Design the driving pulley on a 750 W servo motor that rolls a robot's forearm. It drives a 48-tooth pulley 82 mm away through an HTD 5M belt, 12 mm wide, and must slow it by 4:3. Measured from the motor's face, the 19 mm shaft has a shoulder at 5 mm and ends at 35 mm; its key is 6 mm wide and stands 2.5 mm out, and an M6 thread in its end takes a 32 mm washer. The belt's middle runs at 28 mm, and the driven pulley guides the belt only on the side away from the motor. Torque peaks at 7 N m, speed at 3,000 rpm, reversing all day. 400 a year.

A 4:3 reduction to 48 teeth means 36 teeth here, an outside diameter of 56.2 mm. At 7 N m the belt pulls with 7 / 0.0286 = 245 N. The key presses with 7 / 0.0095 = 740 N on about 22 x 2.5 mm, or 13 MPa, so aluminium 6061-T6 is strong enough and keeps the inertia low. Anodising protects the tooth flanks from wear.

It is turned from bar and the grooves are milled. A hub, 35 mm across, reaches back to the shaft's shoulder and carries the teeth out to the belt's line. The toothed part is 15 mm wide, leaving the belt 1.5 mm on each side.

There is one flange, on the motor's side. With the other pulley's flange opposite, the belt is held both ways and still slips on easily. The pulley ends 0.5 mm beyond the shaft, so the end washer clamps it against the shoulder.

The model, in CadQuery:

```python
"""J4 motor pulley."""

import math
import cadquery as cq

KEYS = {14: (5, 2), 19: (6, 2.5), 22: (8, 3), 24: (8, 3)}  # shaft: width of its key, and how far it stands out


def polar(r, angle):
    return r * math.cos(math.radians(angle)), r * math.sin(math.radians(angle))


BELT_PITCH = 5
BELT_LINE = 0.57
GROOVE_DEEP, GROOVE_R, GROOVE_FLARE, GROOVE_TIP_R = 2.16, 1.6, 7, 0.48  # the HTD 5M groove
J4_MOTOR_FACE = 55.5
J4_TEETH_FROM = 76
J4_TEETH_TO = 91


def keyway_top(shaft):
    return shaft / 2 + KEYS[shaft][1] + 0.3


def land(r, start, end, first=0, last=0):
    """A cylinder in a profile, with a chamfer at its first or last end: negative on a shaft, positive in a bore."""
    return [*([(r + first, start)] if first else []), (r, start + abs(first)), (r, end - abs(last)), *([(r + last, end)] if last else [])]


def pulley_radius(teeth):
    return teeth * BELT_PITCH / (2 * math.pi) - BELT_LINE


def groove_flank(teeth):
    """One side of a groove on +x: the end of its round floor, and the start, middle and end of the tooth's rounded tip."""
    r = pulley_radius(teeth)
    floor = cq.Vector(r - GROOVE_DEEP + GROOVE_R, 0)
    along, across = cq.Vector(*polar(1, GROOVE_FLARE)), cq.Vector(*polar(1, GROOVE_FLARE + 90))
    beside = floor + across * (GROOVE_R + GROOVE_TIP_R)
    tip = beside + along * (math.sqrt((r - GROOVE_TIP_R) ** 2 - beside.dot(across) ** 2) - beside.dot(along))
    out = tip.normalized()
    return [(p.x, p.y) for p in (
        floor + across * GROOVE_R,
        tip - across * GROOVE_TIP_R,
        tip + (out - across).normalized() * GROOVE_TIP_R,
        tip + out * GROOVE_TIP_R,
    )]


# Along z: a hub from start, a flange, and teeth to the end.
teeth = 36
shaft = 19
start = 5
flange = J4_TEETH_FROM - J4_MOTOR_FACE - 2
teeth_from = J4_TEETH_FROM - J4_MOTOR_FACE
end = J4_TEETH_TO - J4_MOTOR_FACE
r = pulley_radius(teeth)

outside = (
    land(shaft / 2 + 8, start, flange, -0.5)
    + land(r + 3, flange, teeth_from, -0.3, -0.3)
    + land(r, teeth_from, end, 0, -0.3)
)
inside = land(shaft / 2, start, end, 0.4, 0.4)

wheel = (
    cq.Workplane("XZ")
    .polyline(outside + inside[::-1])
    .close()
    .revolve(360, (0, 0), (0, 1))
)

keyway = (
    cq.Workplane("XY", origin=(0, 0, start))
    .center(keyway_top(shaft) / 2, 0)
    .rect(keyway_top(shaft), KEYS[shaft][0])
    .extrude(end - start)
)

flank = groove_flank(teeth)
other = [(x, -y) for x, y in flank]
groove = (
    cq.Workplane("XY", origin=(0, 0, teeth_from))
    .moveTo(*other[0])
    .threePointArc((r - GROOVE_DEEP, 0), flank[0])
    .lineTo(*flank[1])
    .threePointArc(flank[2], flank[3])
    .lineTo(r + 1, 0)
    .lineTo(*other[3])
    .threePointArc(other[2], other[1])
    .close()
    .extrude(end - teeth_from)
)
grooves = cq.Compound.makeCompound(
    [groove.val().moved(cq.Location((0, 0, 0), (0, 0, 1), k * 360 / teeth)) for k in range(teeth)]
)

result = wheel.cut(keyway).cut(grooves)
```
